Please design the rear wall of a plasma cleaner's vacuum chamber. Positions (x,z) are mm from its centre, seen from the front.

It closes a shell of 12 mm plates, 214×113 outside and 190×89 inside, and must hold 0.02 mbar against 0.101 N/mm². Oxygen and CF4 plasma touches its inner face.

Pump tube, 25×22, at (28,0), and gauge stub, 20×16, at (78,0): both end flush with the inner face and are joined there, vacuum-tight. A hose can pull the tube sideways with 100 N, 188 behind that face.
Electrode feedthrough at (−17,−10.5): a ceramic spigot, 13.9 across, with a 26 mm collar inside that seals on an O-ring 17×2.

Outside, M4 screws hold a matching box at x −92/−6, z ±34, its coils at (−67,0), an earth lug at (52,−34) and a temperature sensor at (78,−34). A thermostat has M3 at x 13/37, z −42.

Yearly need: 150.

Three things pass through this wall and nine screws end in it, and none may leak. It is milled from 12 mm 6061-T6 plate, which welds well and can stay bare in the plasma.

- **Rim:** a 10 mm bevel on the inner side leaves a 2 mm root against the shell, so the weld can go right through.
- **Ports:** a groove 3 mm wide and 2 mm deep round each bore leaves a 2 mm lip. It melts together with the thin tube; the full plate would draw the heat away. The hose's pull bends the tube at this weld with 100 × 188 / 614 ≈ 31 MPa.
- **Feedthrough:** a 14 mm bore takes the spigot. The groove round it is 1.5 mm deep and squeezes the 2 mm cord by 25%.
- **Pressure:** where the grooves leave 10 mm, the stress is about 0.62 × 0.101 × 89² / 10² ≈ 5 MPa.
- **Threads:** blind, with at least 2.3 mm left under the drill's point. They are cut after welding, which would shift them.

The model, in FreeCAD:

```python
"""Chamber back. Its outer face lies on z = 0; the rim is bevelled for the weld.
Here y is the brief's z, and z points into the chamber."""

import FreeCAD as App
import Part
from FreeCAD import Vector

PITCH = {2.5: 0.45, 3: 0.5, 4: 0.7, 5: 0.8, 6: 1}
BLIND = {3: 6.5, 4: 7.6, 5: 7.8}  # depth of threads that stop inside a wall
KF16 = (30, 17.2, 20, 16)
ROOM_W = 190
ROOM_H = 89
WALL = 12
WELD_BEVEL = 10
BODY_W = ROOM_W + 2 * WALL
BODY_H = ROOM_H + 2 * WALL
PUMP_X = 28
GAUGE_X = 78
PUMP_TUBE_D = 25
WELD_PLAY = 0.1
FEED_AT, FEED_BORE, CHAMBER_EARTH = (-17, -10.5), 14, (52, -34)
PORT_BORES = [((PUMP_X, 0), PUMP_TUBE_D + WELD_PLAY), ((GAUGE_X, 0), KF16[2] + WELD_PLAY)]
BACK_BORES = [*PORT_BORES, (FEED_AT, FEED_BORE)]
WELD_LIP, RELIEF_W, RELIEF_DEEP = 2, 3, 2  # a groove round each port leaves a lip that melts with the thin tube
FEED_GROOVE = (17, 22.2, 1.5)  # for an O-ring 17 x 2: inside, outside, deep
THERMOSTAT_SCREWS = 24
FLOOR_THERMOSTAT_AT = (25, -42)  # on the back, level with the floor that takes the tray's heat
FLOOR_THERMOSTAT_SCREWS = [(FLOOR_THERMOSTAT_AT[0] + s * THERMOSTAT_SCREWS / 2, FLOOR_THERMOSTAT_AT[1]) for s in (-1, 1)]
SENSOR_AT = (78, CHAMBER_EARTH[1])  # the wall's thermistor
BOX_X = -49
BOX_SCREWS = [(x, y) for x in (-43, 43) for y in (-34, 34)]
COIL_X = -67
BACK_SCREWS = [*[(BOX_X + x, y) for x, y in BOX_SCREWS], (COIL_X, 0), CHAMBER_EARTH, SENSOR_AT]


def core_hole(d, deep, pitch):
    """Diameter and depth of the hole for a tap; it goes 1.5 pitches further than the thread."""
    return round(d - pitch, 1), round(deep + 1.5 * pitch + 0.04, 1)


def tapped(d, deep):
    """A blind tapped hole from z = 0 upward."""
    core, floor = core_hole(d, deep, PITCH[d])
    thread = Part.makeCylinder(d / 2, deep)
    drill = Part.makeCylinder(core / 2, floor - deep, Vector(0, 0, deep))
    tip = Part.makeCone(core / 2, 0, 0.3 * core, Vector(0, 0, floor))
    return thread.multiFuse([drill, tip])


def ring_groove(inside, outside, deep):
    """A round groove in a face, from z = 0 downward."""
    base = Vector(0, 0, -deep)
    return Part.makeCylinder(outside / 2, deep, base).cut(Part.makeCylinder(inside / 2, deep, base))


back = Part.makeBox(BODY_W, BODY_H, WALL, Vector(-BODY_W / 2, -BODY_H / 2, 0))
back = back.makeChamfer(WELD_BEVEL, [e for e in back.Edges if e.CenterOfMass.z > WALL - 0.01])

cuts = []
for at, d in BACK_BORES:
    cuts.append(Part.makeCylinder(d / 2, WALL + 2, Vector(*at, -1)))
for at, d in PORT_BORES:
    groove = ring_groove(d + 2 * WELD_LIP, d + 2 * (WELD_LIP + RELIEF_W), RELIEF_DEEP)
    cuts.append(groove.translated(Vector(*at, WALL)))
cuts.append(ring_groove(*FEED_GROOVE).translated(Vector(*FEED_AT, WALL)))
for d, places in ((3, FLOOR_THERMOSTAT_SCREWS), (4, BACK_SCREWS)):
    for x, y in places:
        cuts.append(tapped(d, BLIND[d]).translated(Vector(x, y, 0)))

result = back.cut(cuts)
Part.show(result)
```
